When a robot's 16-litre HDPE tank is set down, this fitting under it must find its socket, centre the tank and open; when the tank is lifted, it must shut before it stops sealing. It is joined to a 20 mm hole in the tank's 4 mm floor, whose underside is the datum, and houses a bought check valve, a cartridge of 15 x 20 mm whose poppet sits 3 mm inside its lower end and must be lifted 4 mm. The socket's bore is 24 mm wide, with its rim 5 mm below the datum, a 3 mm chamfer there and its floor at 30 mm; a 4 mm pin stands in it up to 19 mm below the datum. The liquid is weak hypochlorous acid, and 200 fittings are needed each year.

It must weld to the tank, so it is HDPE, turned from rod. Nose, ring groove and valve seat are cut in one chucking and run true to each other.

The pin's height sets the length. For 4 mm of lift the cartridge's lower end must lie 7 mm below the pin's tip, so the nose ends 26 mm below the tank, 4 mm above the socket's floor.

The nose is 23.8 mm across, which centres the tank within 0.1 mm a side, and a 3 mm chamfer finds the bore. The O-ring sits 18 mm below the tank, 10 mm below the top of the straight bore. The valve shuts in the first 4 mm of lift, while the ring still seals.

The cartridge is pressed into a 14.9 mm seat. A 30 mm flange, 4 mm thick, bears on the tank and stays 1 mm above the socket. A 19.9 mm spigot enters the floor for welding.

The part in FreeCAD (millimetres):

```python
"""Tank outlet, nose down. Heights count from the ground under the robot: the tank's underside, the datum, is z = 494."""

import FreeCAD as App
import Part
from FreeCAD import Vector

ALU_T = 6
TANK_PLATE_Z = 480
WAIST_Z = TANK_PLATE_Z + ALU_T
TANK_Z = WAIST_Z + 8  # the tank's underside
FEED_BORE = 24
FEED_LEAD_IN = 3
OUTLET_D, OUTLET_Z, OUTLET_RING, OUTLET_RING_Z, OUTLET_FLANGE_D, OUTLET_FLANGE_T, OUTLET_HOLE = FEED_BORE - 0.2, 468, (20, 2.5), 476, 30, 4, 20
OUTLET = [(0, OUTLET_Z), (OUTLET_D / 2 - FEED_LEAD_IN, OUTLET_Z), (OUTLET_D / 2, OUTLET_Z + FEED_LEAD_IN),
          (OUTLET_D / 2, TANK_Z - OUTLET_FLANGE_T), (OUTLET_FLANGE_D / 2 - 0.5, TANK_Z - OUTLET_FLANGE_T),
          (OUTLET_FLANGE_D / 2, TANK_Z - OUTLET_FLANGE_T + 0.5), (OUTLET_FLANGE_D / 2, TANK_Z),
          (OUTLET_HOLE / 2 - 0.05, TANK_Z), (OUTLET_HOLE / 2 - 0.05, TANK_Z + 3), (OUTLET_HOLE / 2 - 0.55, TANK_Z + 3.5),
          (0, TANK_Z + 3.5)]
CHECK_D = 15
CHECK_L = 20
CHECK_BORE = 13
CHECK_SEAT_D = CHECK_D - 0.1
GROOVE_W = {2: 2.6, 2.5: 3.3, 3: 4}  # O-ring grooves by cord


def section(corners):
    """The closed face through corners, in the XZ plane."""
    points = [Vector(x, 0, z) for x, z in corners]
    return Part.Face(Part.makePolygon(points + points[:1]))


def groove(ring, z):
    """The O-ring's groove at height z, in a shaft."""
    bore, cord = ring
    r, width = bore / 2, GROOVE_W[cord]
    base = Vector(0, 0, z - width / 2)
    return Part.makeCylinder(r + cord, width, base).cut(Part.makeCylinder(r, width, base))


outlet = section(OUTLET).revolve(Vector(0, 0, 0), Vector(0, 0, 1), 360)
outlet = outlet.cut(groove(OUTLET_RING, OUTLET_RING_Z))

# the check valve is pressed in from below
seat = Part.makeCylinder(CHECK_SEAT_D / 2, CHECK_L + 1, Vector(0, 0, OUTLET_Z - 1))
bore = Part.makeCylinder(CHECK_BORE / 2, TANK_Z + 3.5 - OUTLET_Z + 2, Vector(0, 0, OUTLET_Z - 1))
outlet = outlet.cut(seat).cut(bore)

result = outlet.removeSplitter()
Part.show(result)
```
